- Surrounding wall of a small housing for a touch screen on a serving robot.
- Datum: middle of the housing's front face; depth counted backward.
- Front sheet: 232 x 152, corner radius 11.2, 1.2 thick, welded to the wall.
- Back plate: same outline, removable, its front side at depth 48.
- Neck: under the floor, centred at depth 21, with four M4 screws at x = ±66, depths 11 and 31. Cables enter at its centre through a grommet for a 16 mm hole in 1.2 mm sheet.
- A reinforcing plate 150 wide lies inside over the neck.
- Load: 100 N pushes on the screen.
- Touched and wiped all day; no visible joints.
- 200 a year.

Four separate walls would mean four visible corner seams to dress. One strip of 1.2 mm DC01, laser cut with its holes and rolled at the corners, needs a single seam. The grommet also asks for that gauge. Pushes on the screen go into the reinforced neck, so the wall need not be thicker.

The strip is 46.8 mm wide. It begins behind the front sheet and ends at the back plate. Inside corners of 10 mm give the required 11.2 mm outside.

The seam lies in the floor, 90 mm from the middle: out of sight, 15 mm clear of the reinforcing plate and short of the corner's curve. A gap of 0.4 mm is left for the weld. Floor holes are 16 mm for the grommet and 4.5 mm for the screws.

The part in build123d (millimetres):

```python
"""Head band. The head's pieces are built with its face on z = 0."""

from itertools import pairwise
from build123d import *

SKIN = 1.2
CABLE_HOLE = 16
HEAD_W = 232
HEAD_H = 152
HEAD_D = 50
HEAD_R = 10 + SKIN
HEAD_OVER = 21
FLANGE_SCREWS = (132, 20)
SEAM_X, SEAM_GAP = 90, 0.4  # the band's welded seam
BACK_T = 2
CLEAR = {3: 3.4, 4: 4.5, 5: 5.5, 6: 6.6, 8: 9}  # ISO 273
SIDES = (1, -1)


def grid(across, along, at=(0, 0)):
    """The corners of a hole pattern; two holes if one of its sizes is 0."""
    return [(at[0] + x, at[1] + y) for x in sorted({-across / 2, across / 2}) for y in sorted({-along / 2, along / 2})]


def folded(line, thickness, *radii):
    """Section of a sheet that is bent along this middle line; one inside radius for all bends, one for each, or none for mitres."""
    points = [Vector(p) for p in line]
    normals = [(b - a).normalized().rotate(Axis.Z, 90) for a, b in pairwise(points)]
    shifts = [normals[0], *((a + b) / (1 + a.dot(b)) for a, b in pairwise(normals)), normals[-1]]
    left, right = ([p + shift * way * thickness / 2 for p, shift in zip(points, shifts)] for way in SIDES)
    with BuildSketch() as section:
        Polygon(*left, *reversed(right), align=None)
        for k, (a, b) in enumerate(pairwise(normals) if radii else (), 1):
            inside, outside = (left[k], right[k]) if a.cross(b).Z > 0 else (right[k], left[k])
            radius = radii[(k - 1) % len(radii)]
            fillet(section.vertices().sort_by_distance(outside)[0], radius + thickness)
            fillet(section.vertices().sort_by_distance(inside)[0], radius)
    return section.sketch


def circles(d, points):
    """Round holes of one size."""
    with BuildSketch() as holes:
        with Locations(*points):
            Circle(d / 2)
    return holes.sketch


x, y = (HEAD_W - SKIN) / 2, (HEAD_H - SKIN) / 2
with BuildPart() as band:
    with BuildSketch(Plane.XY.offset(-SKIN)):
        add(folded([(SEAM_X + SEAM_GAP, -y), (x, -y), (x, y), (-x, y), (-x, -y), (SEAM_X, -y)], SKIN, HEAD_R - SKIN))
    extrude(amount=SKIN + BACK_T - HEAD_D)
    with BuildSketch(Plane.XZ):
        add(circles(CABLE_HOLE, [(0, -HEAD_OVER)]))
        add(circles(CLEAR[4], grid(*FLANGE_SCREWS, (0, -HEAD_OVER))))
    extrude(amount=HEAD_H, mode=Mode.SUBTRACT)

result = band.part
```
